Spacers that tie the two side plates of a robot's upper arm into one stiff frame. There are four in each arm, eight a year.

The plates are 4 mm thick with their inner faces 76 mm apart. Each has a 4.5 mm hole on the post's axis, open to a driver from outside.

One of the four also carries the folded forearm, on two rubber sleeves of 9.6 mm bore and 14 mm length, one against each plate. The forearm's drive can press there with 40 N m on a lever of 115 mm, about 350 N shared by both sleeves. All four should be the same piece, and light, since the arm lifts them.

The length is given, 76 mm between the plates, and the sleeves' bore asks for about 10 mm; the material is mine. Bright 6061 round bar of 10 mm needs only cutting, facing and tapping. At that diameter the 9.6 mm rubber sleeves grip by their own stretch, so the bearing post needs no groove or collar.

Strength isn't critical. Each sleeve passes on 175 N about 7 mm from a plate, which bends the bar with 175 x 7 / 98 mm³ = 12.5 MPa.

Both ends have an M4 thread, 11 mm deep. An M4 x 12 screw through the 4 mm plate enters 8 mm, twice its diameter, before it nears the end of the thread. The faced ends bear on the plates all round the hole and keep the frame square. A 0.4 mm lead-in takes off the sharp edge and helps the sleeves on.

CAD program (build123d, mm):

```python
"""Arm post."""

from build123d import *

PITCH = {3: 0.5, 4: 0.7, 5: 0.8, 6: 1, 8: 1, 10: 1}  # M8 and M10 are fine
EDGE = 0.4  # lead-in on turned pieces
POST_THREAD = 11
UPPER_Y = 38
POST_D = 10
Z = Vector(0, 0, 1)
ON = (Align.CENTER, Align.CENTER, Align.MIN)
CUT = Mode.SUBTRACT


def aim(at, way, x=None):
    """A place whose z points along way."""
    return Location(Plane(at, x_dir=x, z_dir=way))


def rods(starts, way, d, length, mode=Mode.ADD):
    with Locations(*[aim(p, way) for p in starts]):
        Cylinder(d / 2, length, align=ON, mode=mode)


def bores(starts, way, d, depth):
    rods(starts, way, d, depth, CUT)


def tapped(starts, way, d, depth):
    """Blind threads, with the core drilled three pitches deeper."""
    bores(starts, way, d, depth)
    bores(starts, way, d - PITCH[d], depth + 3 * PITCH[d])


def stepped(steps, edge, side):
    """(radius, z) along a row of (diameter, length), with a lead-in on each outer corner; side is 1 outside, -1 in a bore."""
    points, z = [], 0
    for k, (d, length) in enumerate(steps):
        before, after = [steps[j][0] if 0 <= j < len(steps) else d - 9 * side for j in (k - 1, k + 1)]
        lead = [edge * (side * (d - other) >= 2 and length >= 1.5) for other in (before, after)]
        points += [(d / 2 - side * edge, z), (d / 2, z + edge)] if lead[0] else [(d / 2, z)]
        z += length
        points += [(d / 2, z - edge), (d / 2 - side * edge, z)] if lead[1] else [(d / 2, z)]
    return points


def length_of(shape):
    return sum(length for _, length in shape["outer"])


def lathe_section(shape):
    edge = shape.get("edge", EDGE)
    inside = stepped(shape["inner"], edge, -1) if shape["inner"] else [(0, 0), (0, length_of(shape))]
    return section(stepped(shape["outer"], edge, 1) + inside[::-1])


def section(points):
    """A face in the XZ plane, to be revolved about z."""
    with BuildSketch(Plane.XZ) as face:
        Polygon(*points, align=None)
    return face.sketch


length = 2 * UPPER_Y
thread = 4
d = POST_D

with BuildPart() as part:
    revolve(lathe_section(dict(outer=[(d, length)], inner=[])), Axis.Z)
    tapped([(0, 0, 0)], Z, thread, POST_THREAD)
    tapped([(0, 0, length)], -Z, thread, POST_THREAD)

result = part.part
```
